Needed: the piece that supports the right side of a robot's tilting head in its fork, gives the head's seal a track and limits the tilt.

Datum: the prong's inner face; positive is toward the head.
- Prong: a 60 mm bore, with a recess 78.2 mm wide and 3 mm deep at the inner face.
- Bearing 40 × 52 × 7 mm on the head's stub, from −8 to −1 mm. Its outer ring must slide in by hand.
- Lip seal in the head, 60 × 68 × 5 mm, from 1 to 6 mm.
- An arc-shaped channel in the head, 8 to 20 mm, with two polyurethane rods 10 mm thick at radius 26.5 mm, 284° apart. The head tilts 244° between contacts. In mid-tilt the channel's middle points back along the forearm.
- Nothing may stand out of the recess beside the track, since the head passes 1 mm away.
- Drive torque at the stop: 37 Nm.
- Abrasive powder outside.
- 200 a year.

Bearing seat, seal track and stop share one axis, so one turned piece keeps them true to each other. C45 steel allows the track to be hardened and ground against powder.

A 78 mm flange, 3 mm thick, fills the prong's recess, and six countersunk M3 screws on 69 mm leave its face flush for the passing head. Behind it a spigot fits the 60 mm bore and holds the bearing in a seat with 0.02 mm of play, to be set with retaining compound.

In front stands the 60 mm track with a 2 mm ramp for the lip. From its end one dog reaches on for 12 mm, and the rest of that collar is milled off. The angles leave 20° a side for half the dog and half a rod, which makes the dog 8 mm wide.

A rod presses square on the dog's flat side, √(26.5² − 9²) = 24.9 mm from the axis, so the dog takes 37 / 0.0249 = 1.49 kN. At 6.25 mm from the root, over a section 8 mm wide and 6.9 mm thick, that is about 126 MPa.

The model, in build123d:

```python
"""A5 stop ring. A5 is the head's tilt axis, which runs along Y through x = 420, z = 0.

The brief's datum, the prong's inner face, lies at y = -32; +Y points toward the head, and -X back along the forearm.
"""

import math
from collections import namedtuple
from build123d import *

FOREARM_L = 420  # from the elbow's axis to the head's tilt axis
A5_RANGE = (-120, 120)
ON_A5 = (FOREARM_L, 0)
LEAD_IN = 0.6
SLIP = 0.04
PUSH_FIT = 0.02  # play of the wrist bearings' outer rings, which slide in by hand with a weak retaining compound
RAMP = 2  # length of the 17 degree lead-in that a seal's lip slides over
CLEAR = {3: 3.4, 4: 4.5, 5: 5.5, 6: 6.6, 8: 9, 10: 11}
WAY = {"+X": (1, 0, 0), "-X": (-1, 0, 0), "+Y": (0, 1, 0), "-Y": (0, -1, 0), "+Z": (0, 0, 1), "-Z": (0, 0, -1)}


def ring(pcd, count, first=0, centre=(0, 0)):
    return [(centre[0] + pcd / 2 * math.cos(a), centre[1] + pcd / 2 * math.sin(a)) for a in (math.radians(first + 360 * k / count) for k in range(count))]


def plane(way, level=0, point=(0, 0)):
    """The plane that looks along way, at that level of its axis; point holds the other two coordinates."""
    origin = list(point)
    origin.insert("XYZ".index(way[1]), level)
    return Plane(tuple(origin), x_dir=(0, 1, 0) if "X" in way else (1, 0, 0), z_dir=WAY[way])


def place(way, level=0, point=(0, 0), turn=0):
    return plane(way, level, point).location * Rot(0, 0, turn)


def facing(way, level, points):
    """A pattern of holes or screws on a face that looks along way."""
    return [place(way, level, p) for p in points]


Bearing = namedtuple("Bearing", "bore d width")
B6808 = Bearing(40, 52, 7)
A5_SEAL = Bearing(60, 68, 5)
Stop = namedtuple("Stop", "centre face depth angle span dog r buffer")
WRIST_FORK_Y = 32
BELT_FLOOR = -40
A5_RING_D, A5_RING_T = 78, 3  # flange of the A5 stop ring, which holds the head's right bearing
A5_RING_SCREWS = facing("+Y", -WRIST_FORK_Y, ring(69, 6, 30, ON_A5))
STUB_END, STUB_ROOT = BELT_FLOOR, BELT_FLOOR + B6808.width  # the head's right stub
RECESS_Y = -24
A5_STOP = Stop((0, 0), RECESS_Y, 12, 180, A5_RANGE, (45, A5_SEAL.bore - 2 * LEAD_IN, 8), 26.5, (10, 14))
CUT = Mode.SUBTRACT


def turned(profile, axis="Z", centre=(0, 0)):
    """A solid of revolution through corners (diameter, level along the axis)."""
    return place("+" + axis, 0, centre) * Solid.revolve(Face(Wire.make_polygon([(d / 2, 0, z) for d, z in profile])), 360, Axis.Z)


def broken(profile, edge=0.5):
    """A turned profile with its outer corners chamfered."""
    points = [Vector(d / 2, z) for d, z in profile]
    sense = sum(a.cross(b).Z for a, b in zip(points, points[1:] + points[:1]))
    out = []
    for before, corner, after in zip(points[-1:] + points[:-1], points, points[1:] + points[:1]):
        a, b = before - corner, after - corner
        size = min(edge, a.length / 3, b.length / 3)
        square = corner.X > 0 and a.cross(b).Z * sense < 0 and abs(a.dot(b)) < 1e-6 and size > 0.15
        out += [corner + a.normalized() * size, corner + b.normalized() * size] if square else [corner]
    return [(2 * p.X, p.Y) for p in out]


def beside_dog(stop, centre):
    """What is milled off a stop ring's end, so that only its dog stands."""
    with BuildSketch(plane("-Y", stop.face - 0.5, centre)) as waste:
        Circle(stop.dog[1] / 2 + 1)
        Rectangle(stop.dog[1], stop.dog[2], stop.angle, align=(Align.MIN, Align.CENTER), mode=CUT)
    return waste.sketch


def countersunk(places, m):
    """Cuts holes for ISO 10642 screws whose heads are flush with the places."""
    d = 2.24 * m + 0.2
    with Locations(places):
        add(turned([(0, 1), (d, 1), (d, 0), (CLEAR[m], (CLEAR[m] - d) / 2), (CLEAR[m], -10), (0, -10)]), mode=CUT)


def a5_ring_blank():
    d, (inner, outer, _), top, tip = A5_SEAL.bore, A5_STOP.dog, A5_STOP.face - 0.5, A5_STOP.face + A5_STOP.depth - 0.5
    face, back, seat = -WRIST_FORK_Y, -WRIST_FORK_Y - A5_RING_T, B6808.d + PUSH_FIT
    return turned(broken([(seat, STUB_END), (d - SLIP, STUB_END), (d - SLIP, back), (A5_RING_D, back), (A5_RING_D, face), (d, face), (d, top - RAMP), (outer, top),
                          (outer, tip), (inner, tip), (inner, STUB_ROOT + 0.3), (seat, STUB_ROOT + 0.3)], 0.3), "Y", ON_A5)


with BuildPart() as track:
    add(a5_ring_blank())
    extrude(beside_dog(A5_STOP, ON_A5), amount=-A5_STOP.depth, mode=CUT)
    countersunk(A5_RING_SCREWS, 3)

result = track.part
```
